This link joins two drives in a robot's hip: one rolls the leg sideways, the other twists it. Take the hip's centre as datum, x left, y back, z up.

The roll drive, 112 mm across, lies behind on the y axis with its front face at y = 73. Eight M5 bolts on a 102 circle pass through the link and the drive into a plate behind. The drive turns a disc 85 across, which fills y = 63 to 72 and must spin freely.

The twist drive, 90 across, hangs on a vertical axis at y = −10 with its top face at z = −99. It has a 26 mm spigot, 2 high, and six M4 tie bolts on an 81 circle, which need threads. A 7 mm cable crosses from front to back at x = 0, z = −65. A cover is screwed on with M3 at x = ±45, y = 30, z = −93.

Hip torque reaches 310 N m about x. We build 100 a year.

The link is an angle bracket: an upright ring for the roll drive and a level foot for the twist drive. It is milled from 7075-T6, as the corner between them carries the full 310 N m.

The ring is 10 mm thick with an 88 mm bore. The turning disc runs inside that bore with 1.5 mm all round, so ring and disc share the same depth.

The foot is 12 thick and 90 wide, and takes the M4 threads right through. Toward the corner the upright thickens from 10 to 17 mm, with 11 mm radii for the cutter and against stress peaks. The upper radius starts at z = −52.4, as the heads of the two lowest M5 bolts reach down to z = −51.4: if it started 3 mm higher, their edges would ride up on it by 0.17 mm and the heads would sit askew. This way both lie flat on the ring's front at y = 63, with 1 mm to spare.

The weakest section lies at the two lowest tie bolts, where 90 − 11 = 79 mm of width remain: 310,000 / (79 × 10² / 6) = 235 MPa, about half the alloy's yield. The cable's 10 mm hole sits lower, in the thickened part. Two M3 threads in the foot's sides take the cover.

The part in CadQuery (millimetres):

```python
"""Hip link. Carries the roll drive behind the thigh and the yaw drive below the hip"""

import math
import cadquery as cq

LEAD = 0.5  # lead-in chamfer of bores and spigots
M3_PITCH, M5_CLEAR = 0.5, 5.5

# joint modules: L drives the roll, N the yaw
L_D, N_D = 112, 90
N_LENGTH = sum((12, 17.5, 19.5, 5, 9.5, 4.5))  # lengths of output bearing, reducer, motor room, bulkhead, electronics bay and cover
L_CASE = (8, 102)  # tie bolts, through the stack into the link behind: count and circle
N_CASE = (6, 81)
N_CASE_SIZE = 4
N_PILOT = 26  # spigots on output and cover

THIGH_SEAM_Z = 686
HIP_Z = 853
HIP_Y = 10
HIP_ROLL_Y = 72
HIP_YAW_Z = THIGH_SEAM_Z - HIP_Z
HIP_RING_T, HIP_RING_BORE, HIP_FOOT_T, HIP_GUSSET = 10, 88, 12, 7
DUCT = (9, 65)  # under the roll drive: width, and distance from the axis
HIP_COVER_MOUNTS = [cq.Plane((way * 45, 30, -93), (0, 0, 1), (way, 0, 0)) for way in (1, -1)]  # from the hip


def bolt_holes(face, count, circle, d, depth):
    """A circle of screws, half a pitch off the x axis."""
    return face.polarArray(circle / 2, 180 / count, 360, count).circle(d / 2).extrude(depth)


def tapped(body, plane, size, pitch, depth):
    """Blind threads, drilled three pitches deeper."""
    thread = cq.Workplane(plane).circle(size / 2).extrude(-depth)
    drill = cq.Workplane(plane).circle((size - pitch) / 2).extrude(-(depth + 3 * pitch))
    return body.cut(thread).cut(drill)


back, r = HIP_ROLL_Y + 1, N_D / 2
front, low = back - HIP_RING_T, HIP_YAW_Z + N_LENGTH
neck = -math.sqrt((L_D / 2) ** 2 - r**2)  # where the ring meets its stem

ring = (
    cq.Workplane("XZ", origin=(0, back, 0))
    .moveTo(-r, low)
    .lineTo(r, low)
    .lineTo(r, neck)
    .threePointArc((0, L_D / 2), (-r, neck))
    .close()
    .extrude(HIP_RING_T)
    .edges("|Y")
    .edges(">Z")
    .fillet(9)
)

foot = (
    cq.Workplane("XY", origin=(0, 0, low))
    .moveTo(-r, back)
    .lineTo(-r, -HIP_Y)
    .threePointArc((0, -HIP_Y - r), (r, -HIP_Y))
    .lineTo(r, back)
    .close()
    .extrude(HIP_FOOT_T)
)

gusset = (
    cq.Workplane("YZ", origin=(-r, 0, 0))
    .polyline([
        (front - 25, low),
        (back, low),
        (back, -46),
        (front, -46),
        (front, -55.5),
        (front - HIP_GUSSET, -67),
        (front - HIP_GUSSET, low + HIP_FOOT_T),
        (front - 25, low + HIP_FOOT_T),
    ])
    .close()
    .extrude(2 * r)
    .edges(cq.selectors.NearestToPointSelector((0, front, -55.5)))
    .fillet(11)  # the upper radius starts below the heads of the lowest tie bolts
    .edges(cq.selectors.NearestToPointSelector((0, front - HIP_GUSSET, low + HIP_FOOT_T)))
    .fillet(11)
)

link = ring.union(foot).union(gusset)

# seat of the roll drive
roll_face = cq.Workplane("XZ", origin=(0, back, 0))
link = link.cut(roll_face.circle(HIP_RING_BORE / 2).extrude(HIP_RING_T))
link = link.cut(bolt_holes(roll_face, *L_CASE, M5_CLEAR, HIP_RING_T))
link = link.cut(
    cq.Workplane("XZ", origin=(0, back, -DUCT[1])).circle(10 / 2).extrude(HIP_RING_T + HIP_GUSSET)
)  # cable way

# seat of the yaw drive: pilot bore and the threads of the tie bolts
yaw_face = cq.Workplane("XY", origin=(0, -HIP_Y, low))
link = link.cut(yaw_face.circle(N_PILOT / 2).extrude(HIP_FOOT_T))
link = link.edges(cq.selectors.NearestToPointSelector((0, -HIP_Y, low))).chamfer(LEAD)
link = link.cut(bolt_holes(yaw_face, *N_CASE, N_CASE_SIZE, HIP_FOOT_T))

for mount in HIP_COVER_MOUNTS:
    link = tapped(link, mount, 3, M3_PITCH, 7)

result = link
```
